The load deck of a carrier is a folded tub, and this piece closes its rear end. Datum: the deck's underside, in its middle; mm, seen from behind.

- The tub is flat for 490, then slopes up by 15 degrees to 810 wide; its rim is 95 high. Lips 40 wide run along the top of both sides to the very end. The tub is of 3 mm mild steel.
- Brackets wrap the corners, each with an M10 bolt at ±377, 68.5 up. Their bend needs 5 free at each side.
- Strap lugs: M8 bolts at ±305, 45 and 70 up. Each strap pulls with 2 kN at 45 degrees, 164 up.
- Stop buttons: 22.3 holes at ±235, 68 up.
- An aerial's cable: a 12 hole, 83 left, 48 up.
- The deck's top plate is screwed down by three M6, at 0 and ±258, 20 in from the outer face.
- Outdoors; 30 a year.

The strap lugs set the load. Each one levers on the plate's top edge and pulls at its bolts, with about 2 kN on the lower one. A flat sheet would give way at the top, so I fold a 40 mm lip inward there. It stiffens the edge, and it holds clinch nuts for the three top screws. The sheet is 3 mm, in S355 for the sake of the bolts' pull.

The outline follows the tub's section, with the flat floor and the 15 degree slopes, so that it closes the end for welding. It is 800 wide, which leaves 5 mm at each side for the corner brackets' bend.

The lip stops at ±364.5, and the corners beyond it are lowered by 8 mm, because the tub's own lips run through there.

All other openings lie in the flat wall, so the laser cuts them before the single bend. The piece is powder-coated with the finished deck.

The model, in build123d:

```python
"""Deck rear. Its outer face is x = 0 and its lip points to +x; seen from behind, +y is to the left."""

import math
from build123d import *

SHEET = 3  # folded steel is bent at an inside radius of one thickness
CLEAR = {3: 3.4, 4: 4.5, 5: 5.5, 6: 6.6, 8: 9, 10: 11, 12: 13.5}  # clearance holes, ISO 273 medium
CLINCH_HOLE = 8.7  # for an M6 clinch nut
PANEL_HOLE = {"gauge": 52.5, "stop": 22.3, "isolator": 51, "charge": 31, "vent": 63.5}
DECK_W = 810
DECK_FLOOR_W = 490
DECK_H = 95
DECK_SLOPE = 15
DECK_LIP = 40
RIM_LOW = (DECK_W - DECK_FLOOR_W) / 2 * math.tan(math.radians(DECK_SLOPE))
RIM_UP = 68.5
SCREW_ROW = (-258, 0, 258)
CORNER_T = 5
CORNER_SCREW = 28
LUG_Y = 305
LUG_BOLTS = (45, 70)
AERIAL_Y = -83
AERIAL_CABLE_UP = 48
STOP_Y, STOP_UP = 235, 68  # a stop button near each end of the rear rim
SIDES = (-1, 1)


def folded(points, t, r=None):
    """Section of a folded sheet: one face runs through the points, and the metal lies to their left."""
    r = r or t
    face = [Vector(p) for p in points]
    ways = [(b - a).normalized() for a, b in zip(face, face[1:])]
    left = [Vector(-w.Y, w.X) for w in ways]
    back = [p + (a + b) * t / (1 + a.dot(b)) for p, a, b in zip(face, left[:1] + left, left + left[-1:])]
    with BuildSketch() as section:
        Polygon(*face, *reversed(back), align=None)
        for k in range(1, len(face) - 1):
            outer, inner = (face[k], back[k]) if ways[k - 1].cross(ways[k]).Z > 0 else (back[k], face[k])
            fillet(section.vertices().sort_by_distance(inner)[0], r)
            fillet(section.vertices().sort_by_distance(outer)[0], r + t)
    return section.sketch


def outline(points, radius=0):
    """A polygon; its corners are rounded by radius, or by a third number of their own."""
    area = sum(a[0] * b[1] - a[1] * b[0] for a, b in zip(points, [*points[1:], points[0]]))
    with BuildSketch() as shape:
        Polygon(*[p[:2] for p in (points if area > 0 else points[::-1])], align=None)
        for p in points:
            if r := (p[2] if len(p) > 2 else radius):
                fillet(shape.vertices().sort_by_distance((p[0], p[1], 0))[0], r)
    return shape.sketch


def both_sides(half):
    """The points of an outline from those of its right half."""
    return [*half, *[(-p[0], *p[1:]) for p in reversed(half)]]


def circles(places, d):
    with BuildSketch() as holes:
        with Locations(*places):
            Circle(d / 2)
    return holes.sketch


BEND = 2 * SHEET  # outside radius
cable_holes = [(-AERIAL_Y, AERIAL_CABLE_UP)]
stop_holes = [(s * STOP_Y, STOP_UP) for s in SIDES]

half, lip = DECK_W / 2 - CORNER_T, DECK_W / 2 - DECK_LIP - 0.5
shape = both_sides([(DECK_FLOOR_W / 2, 0), (half, RIM_LOW - CORNER_T * math.tan(math.radians(DECK_SLOPE))), (half, DECK_H)])
with BuildPart() as end:
    extrude(Plane.XZ * folded([(DECK_LIP, DECK_H), (0, DECK_H), (0, 0)], SHEET), amount=half, both=True)
    extrude(Plane.YZ * outline(shape), amount=DECK_LIP, mode=Mode.INTERSECT)
    with Locations((0, -DECK_W / 2, DECK_H), (0, DECK_W / 2, DECK_H)):
        Box(3 * DECK_LIP, DECK_W - 2 * lip, 2 * BEND + 4, mode=Mode.SUBTRACT)  # the tub's lips run through
    with BuildSketch(Plane.YZ):
        add(circles([(s * (DECK_W / 2 - CORNER_SCREW), RIM_UP) for s in SIDES], CLEAR[10]))
        add(circles([(s * LUG_Y, z) for s in SIDES for z in LUG_BOLTS], CLEAR[8]))
        add(circles(cable_holes, 12))
        if stop_holes:
            add(circles(stop_holes, PANEL_HOLE["stop"]))
    extrude(amount=SHEET, mode=Mode.SUBTRACT)
    extrude(Plane.XY.offset(DECK_H) * circles([(DECK_LIP / 2, y) for y in SCREW_ROW], CLINCH_HOLE), amount=-SHEET, mode=Mode.SUBTRACT)

result = end.part
```
